- The walls of a power module: it encloses two clamped stacks, insulates them and holds one terminal and two plug sockets.
- Datum: centre of the heat-sink face, z up.
- Copper base: top at z 9.5, 124 x 60 mm. At x = ±25 it has seats 38 mm across in grooves 50.2 mm across outside and 1.6 deep, joined at x = 0 by a 5 mm slot. M6 heads at 112 x 48 mm need room.
- On each seat lies a ceramic disc, 47 x 1.5 mm.
- Round each seat, spacers 6 mm across stand at ±19 x ±21 mm, under an earthed plate at z 30.35.
- Lid: joint at z 39.
- DC straps: upright legs, 25 x 3 mm, pass up through slots in the lid, at x = 25, y = 23 to 26 and at x = -25, y = -23 to -26. They need guiding at the foot.
- AC terminal: M10 nut at x = -70, strap underside at z 47, bolt tip down to z 29.5, 12 N m.
- Gate plugs: keyed sockets, 6 x 10 mm at the mouth, at y = ±8.5, z 31.25, entered from +x; mouth within 8 mm of the base's end.
- Tab support: 30.4 mm wide, z 10.6 to 38.5, from x = 56 to the end wall. Glued in from inside, it carries the plugs' tabs and shuts the sockets.
- Filled with liquid gel. One mould slide at most. 20,000 a year.

A flame-retardant PBT-GF30 moulding does all these jobs in one piece. It parts at the lid joint. The core forms the inside, and the one slide forms the sockets.

Walls are 2 mm with 1 degree of draft, scalloped at the corners for the M6 heads. Two collars drop into the base's grooves. They centre the housing and cover the copper under the ceramics' rims; a 47.5 mm window above each collar centres its ceramic.

Eight posts, 9 mm across at the foot, sleeve the spacers, and the plates hold the housing down by them. A groove under the wall takes sealant, and the glued tab support shuts the sockets, which open into the case, so that the gel can't leak.

The AC terminal sits on an overhang, cored from below to keep its walls even. Its hexagon pocket is 16.4 mm across flats and stops the nut turning. A closed well below ends at z 29, clear of the bolt's tip. The socket block ends at x = 67.5, 5.5 mm past the base.

The model, in CadQuery:

```python
"""Housing."""

import cadquery as cq
from math import cos, radians, tan

BASE_L, BASE_W, BASE_T = 124, 60, 9.5
ISLAND_D = 38
MOAT_H = 1.6
CHANNEL_W, CHANNEL_L = 5, 15  # where the two grooves meet
WALL, DRAFT, CORE_DRAFT, PLAY, WIDE_PLAY = 2, 1, 0.5, 0.2, 0.5
SCALLOP, SCALLOP_R = 12, 6
SEAM_Z = 39
FLOOR_T, ROOT_R, POST_D, POST_BORE, WEB_W = 1.1, 0.7, 9, 6.7, 6
COLLAR_D, COLLAR_T, WINDOW_D = 49.5, 1, 47.5
RIB_T, GUIDE_L, CURB_H = 1.5, 5, 1.2
GROOVE_IN, GROOVE_W, GROOVE_H = 1.4, 1, 0.5  # for the sealant
OVERHANG_X, OVERHANG_W, OVERHANG_TIP_Z, OVERHANG_SLOPE = -82.5, 27, 30.5, 20
SHROUD_X, SHROUD_W, SHROUD_Z, SHROUD_H = 67.5, 29, 38, 13.5
SOCKET_W, SOCKET_H, SOCKET_PITCH, KEY_D = 6, 10, 17, 1.8
STACK_X, AC_X, TERMINAL_Z = 25, -70, 50
STRAP_W = 25
STRAP_T = 3
BEND_R = 3
STRAP_HOLE = 11
PAD_T = 2.7
SLEEVE_Z = 24
HEX_AF = 16
POCKET_H = 8.7
WELL_H = 18
CUP_T = 1.4
CERAMIC_T = 1.5
CHIP_T = 2
CATHODE_T = 1
CARRIER_T = 2.5
THRUST_T = 3.8
DISC_T = 2.25
DISC_CONE = 0.15
SCREW_X = 19
SCREW_Y = 21
TAB_PITCH = 5
TAB_X = 56.8
SUPPORT_X = 56
SEAT_Z = TERMINAL_Z - STRAP_T
SOCKET_Z = SHROUD_Z - SHROUD_H / 2
LOWER_Z = BASE_T + CERAMIC_T
CHIP_Z = LOWER_Z + PAD_T
CATHODE_Z = CHIP_Z + CHIP_T
UPPER_Z = CATHODE_Z + CATHODE_T
CARRIER_Z = UPPER_Z + PAD_T
THRUST_Z = CARRIER_Z + CARRIER_T
DISCS_Z = THRUST_Z + THRUST_T
PLATE_Z = DISCS_Z + 2 * DISC_T + DISC_CONE
SPACER_L = PLATE_Z - BASE_T
COLLAR_Z = BASE_T - MOAT_H + PLAY
BACKING_X = SUPPORT_X - 1.5 * PLAY - RIB_T / 2  # curb behind the tab support
STACKS = [(-STACK_X, 0), (STACK_X, 0)]
DC_SIDES = [(STACK_X, 1), (-STACK_X, -1)]  # x, and the side in y of the strap's leg
SCREWS = [(x + i * SCREW_X, j * SCREW_Y) for x, _ in STACKS for i, j in ((-1, -1), (-1, 1), (1, 1), (1, -1))]


def level(z, x=0):
    return cq.Workplane("XY", origin=(x, 0, z))


def plan(top_z, depth, inset=0, draft=0):
    """The case's outline as a prism narrowing downwards, with a scallop round each fixing screw."""
    foot = inset + depth * tan(radians(draft))
    side = 2 * (SCALLOP + foot)
    scallop = cq.Sketch().rect(side, side).vertices().fillet(SCALLOP_R + foot)
    scallops = level(top_z - depth).rarray(BASE_L, BASE_W, 2, 2).placeSketch(scallop).extrude(depth, taper=draft)
    return (
        level(top_z)
        .rect(BASE_L - 2 * inset, BASE_W - 2 * inset)
        .extrude(-depth, taper=draft)
        .cut(scallops)
    )


def hex_prism(z, across_flats, amount, draft):
    """A drafted hexagonal prism with flats towards +x and -x"""
    return (
        level(z)
        .polygon(6, across_flats / cos(radians(30)))
        .extrude(amount, taper=draft)
        .rotate((0, 0, 0), (0, 0, 1), 30)
    )


def nut_pocket():
    """Room for a terminal's nut, and a blind well for the bolt's tip"""
    pocket = hex_prism(SEAT_Z, HEX_AF + 2 * PLAY, -POCKET_H, CORE_DRAFT)
    well = level(SEAT_Z).circle(STRAP_HOLE / 2).extrude(-WELL_H, taper=CORE_DRAFT)
    return pocket.union(well)


def nut_cup(roof_z, wall):
    """The plastic round a nut's pocket and well, hanging from a roof"""
    cup = hex_prism(roof_z, HEX_AF + 2 * (PLAY + wall), SEAT_Z - POCKET_H - WALL - roof_z, DRAFT)
    well = (
        level(roof_z)
        .circle(STRAP_HOLE / 2 + CUP_T)
        .extrude(SEAT_Z - WELL_H - CUP_T - roof_z, taper=CORE_DRAFT)
    )
    return cup.union(well).edges("<Z").fillet(CUP_T)


def room():
    """The inside of the housing."""

    def is_sharp(edge):  # the floor's edges and the outer upright corners, not the scallops' tangent lines
        c = edge.Center()
        return c.z < BASE_T + WALL or abs(c.x) > BASE_L / 2 - 2 * WALL or abs(c.y) > BASE_W / 2 - 2 * WALL

    inside = plan(SEAM_Z, SEAM_Z - BASE_T - FLOOR_T, WALL, DRAFT)
    return inside.edges("not >Z").filter(is_sharp).fillet(ROOT_R)


height, inner_x = SEAM_Z - BASE_T, BASE_L / 2 - WALL
reach = -OVERHANG_X - inner_x
root_z = OVERHANG_TIP_Z - reach * tan(radians(OVERHANG_SLOPE))

# Overhang for the AC terminal
overhang_x = OVERHANG_X + reach / 2
housing = level(SEAM_Z, overhang_x).rect(reach, OVERHANG_W).extrude(SEAT_Z - SEAM_Z, taper=CORE_DRAFT)
housing = housing.union(
    level(SEAM_Z, overhang_x).rect(reach, OVERHANG_W).extrude(root_z - SEAM_Z, taper=CORE_DRAFT)
)
housing = housing.faces(">Z").edges(">X").chamfer(0.4 * BEND_R)
housing = housing.cut(
    cq.Workplane("XZ")
    .polyline([(OVERHANG_X, OVERHANG_TIP_Z), (-inner_x, root_z), (-inner_x, 0), (OVERHANG_X, 0)])
    .close()
    .extrude(OVERHANG_W, both=True)
)
housing = housing.cut(  # cored from below
    level(root_z, overhang_x)
    .rect(reach - 2 * WALL, OVERHANG_W - 2 * WALL)
    .extrude(SEAT_Z - WALL - root_z, taper=CORE_DRAFT)
)
housing = housing.union(nut_cup(SEAT_Z - WALL, CUP_T).translate((AC_X, 0, 0)))
# webs tie the nut's cup to the walls
web_l = AC_X - OVERHANG_X - WALL / 2
housing = housing.union(
    level(SEAT_Z - WALL, AC_X).rect(2 * WALL, OVERHANG_W - WALL).extrude(-POCKET_H, taper=DRAFT)
)
housing = housing.union(
    level(SEAT_Z - WALL, AC_X - web_l / 2).rect(web_l, STRAP_HOLE + WALL).extrude(-POCKET_H, taper=DRAFT)
)

# Block for the gate sockets
shroud_x = (SHROUD_X + inner_x) / 2
housing = housing.union(
    level(SHROUD_Z, shroud_x).rect(SHROUD_X - inner_x, SHROUD_W).extrude(-SHROUD_H, taper=CORE_DRAFT)
)
housing = housing.cut(  # cored from below
    level(SHROUD_Z - SHROUD_H, shroud_x)
    .rect(SHROUD_X - inner_x - 2 * WALL, SOCKET_PITCH - SOCKET_W - 2 * WALL)
    .extrude(SHROUD_H - WALL, taper=DRAFT)
)

# Walls and floor
housing = housing.union(plan(SEAM_Z, height, draft=DRAFT)).cut(room())
groove = plan(BASE_T + GROOVE_H, GROOVE_H, GROOVE_IN).cut(
    plan(BASE_T + GROOVE_H, GROOVE_H, GROOVE_IN + GROOVE_W)
)
housing = housing.cut(groove)

# Collars centre the housing on the base, and cover the base under the ceramics' rims
collars = level(COLLAR_Z).pushPoints(STACKS).circle(COLLAR_D / 2).extrude(BASE_T - COLLAR_Z)
collars = collars.union(level(COLLAR_Z).rect(CHANNEL_W, CHANNEL_L).extrude(BASE_T - COLLAR_Z))
housing = housing.union(collars)
for z, d in ((COLLAR_Z, ISLAND_D + 2 * PLAY), (COLLAR_Z + COLLAR_T, WINDOW_D)):
    housing = housing.cut(level(z).pushPoints(STACKS).circle(d / 2).extrude(LOWER_Z - z))

# Posts centre the stacks and sleeve the spacers; the pressure plates hold the housing down by them
post_h = SPACER_L - GROOVE_H
housing = housing.union(
    level(BASE_T + GROOVE_H).pushPoints(SCREWS).circle(POST_D / 2).extrude(post_h, taper=CORE_DRAFT)
)
webs = (
    level(BASE_T + GROOVE_H)
    .rarray(2 * (STACK_X + SCREW_X) + WEB_W, 2 * SCREW_Y + WALL, 2, 2)
    .rect(WEB_W, WEB_W)
    .extrude(post_h, taper=CORE_DRAFT)
    .intersect(plan(PLATE_Z, post_h, WALL / 2))
)
housing = housing.union(webs)
housing = housing.cut(
    level(PLATE_Z).pushPoints(SCREWS).circle(POST_BORE / 2).extrude(-SPACER_L, taper=CORE_DRAFT)
)

# Guides keep the DC straps' legs in line with the lid's slots
guides = [
    (x + i * (STRAP_W + WIDE_PLAY + RIB_T) / 2, side * (BASE_W - GUIDE_L - WALL) / 2)
    for x, side in DC_SIDES
    for i in (-1, 1)
]
housing = housing.union(
    level(BASE_T + FLOOR_T)
    .pushPoints(guides)
    .rect(RIB_T, GUIDE_L)
    .extrude(SLEEVE_Z - BASE_T - FLOOR_T, taper=CORE_DRAFT)
)

# Curb behind the tab support's foot
housing = housing.union(
    level(BASE_T + FLOOR_T, BACKING_X).rect(RIB_T, SOCKET_PITCH + SOCKET_W).extrude(CURB_H, taper=DRAFT)
)

# Keyed gate sockets
housing = housing.cut(
    cq.Workplane("YZ", origin=(SHROUD_X, 0, SOCKET_Z))
    .rarray(SOCKET_PITCH, 1, 2, 1)
    .rect(SOCKET_W, SOCKET_H)
    .extrude(TAB_X - SHROUD_X, taper=CORE_DRAFT)
)
housing = housing.cut(
    cq.Workplane("YZ", origin=(SHROUD_X, 0, SOCKET_Z + TAB_PITCH / 2))
    .rarray(SOCKET_PITCH - SOCKET_W, 1, 2, 1)
    .circle(KEY_D / 2)
    .extrude(TAB_X - SHROUD_X, taper=CORE_DRAFT)
)
housing = housing.cut(nut_pocket().translate((AC_X, 0, 0)))

result = housing
```
